A probe rod, 16 mm thick with 444 mm standing free, has to be held square to a robot's tool axis. Its holder is screwed against a flat disc 84 mm across by two M5 screws, which come through the disc 8 mm either side of its centre and stand out 9 mm. Four other screw heads, 10 mm wide, lie in that disc at 17.7 mm either way from the centre and must stay reachable from the holder's side. The rod sees a 5 N touch at its tip in any direction and must not work loose or turn. It is used in a cleanroom, and 6,000 are needed a year.

The four screw heads leave a lane 25.4 mm wide across the disc. A 25 mm square bar just fits it, and it gives a flat seat without milling. But only 0.18 mm is left on each side, and the disc's 5.5 mm holes for the M5 screws let the bar shift 0.25 mm, or 0.55 mm at the four heads if it turns, which would block them. So I order the bar with no plus tolerance on its 25 mm, and a jig holds it within 0.1 mm of the lane's middle, from head to head, while the M5 screws are tightened. That leaves 0.08 mm at each head. I saw 94 mm from 6061 bar with 2 mm rounded edges, then drill and tap it. The sawn ends stand 5 mm past the disc, where sharp edges could cut a hand, so both have a 1 mm chamfer all round.

The rod's seat is a 16.06 mm hole in one end, 27 mm deep, with almost 4.5 mm of wall round it, and almost 3.5 mm at its chamfered mouth. The rod enters 26 mm. The touch gives 5 N x 444 mm = 2.2 Nm at the mouth, which this length carries easily. Retaining compound fills the 0.06 mm of play, and an M4 set screw from the side holds the rod while it cures.

Two M5 threads, 13 mm deep, take the screws from the disc. They lie 8 mm either side of the middle, and the rod's hole ends 20 mm from it, so the holes don't meet.

The model, in build123d:

```python
"""Rod holder. x = y = 0 is the disc's centre, and z = 0 its face toward the robot. The disc is 16 mm thick, so the holder's seat lies at z = -16. The rod leaves toward +x."""

from functools import cache
from build123d import *

PLAY = 0.06  # on the diameter of the rod's bonded seat
ADAPTER_H = 16
HOLDER_W = 25  # no plus tolerance: a jig centres the bar between the disc's screw heads
HOLDER_L = 94
HOLDER_EDGE = 1  # chamfer round the sawn ends, which a hand meets
HOLDER_SCREWS = 16
HOLDER_TAP = 13
ROD_D = 16
ROD_IN, ROD_SCREW = 26, 4


def around(radius, count, z=0.0, start=0.0):
    return [Rot(0, 0, start + 360 * k / count) * Pos(radius, 0, z) for k in range(count)]


ROD_AXIS = -ADAPTER_H - HOLDER_W / 2
SET_SCREW = Pos(HOLDER_L / 2 - ROD_IN / 2, -HOLDER_W / 2, ROD_AXIS) * Rot(90, 0, 0)


@cache
def make_rod_holder():
    with BuildPart() as holder:
        with Locations((0, 0, ROD_AXIS)):
            Box(HOLDER_L, HOLDER_W, HOLDER_W)
        fillet(holder.edges().filter_by(Axis.X), 2)
        back, *_, front = holder.edges().group_by(Axis.X)
        chamfer(back + front, HOLDER_EDGE)
        with Locations(Pos(HOLDER_L / 2, 0, ROD_AXIS) * Rot(0, 90, 0)):
            Hole((ROD_D + PLAY) / 2, ROD_IN + 1)
        with Locations(*around(HOLDER_SCREWS / 2, 2, -ADAPTER_H)):
            Hole(5 / 2, HOLDER_TAP)
        with Locations(SET_SCREW):
            Hole(ROD_SCREW / 2, HOLDER_W / 2)
    return holder.part


result = make_rod_holder()
```
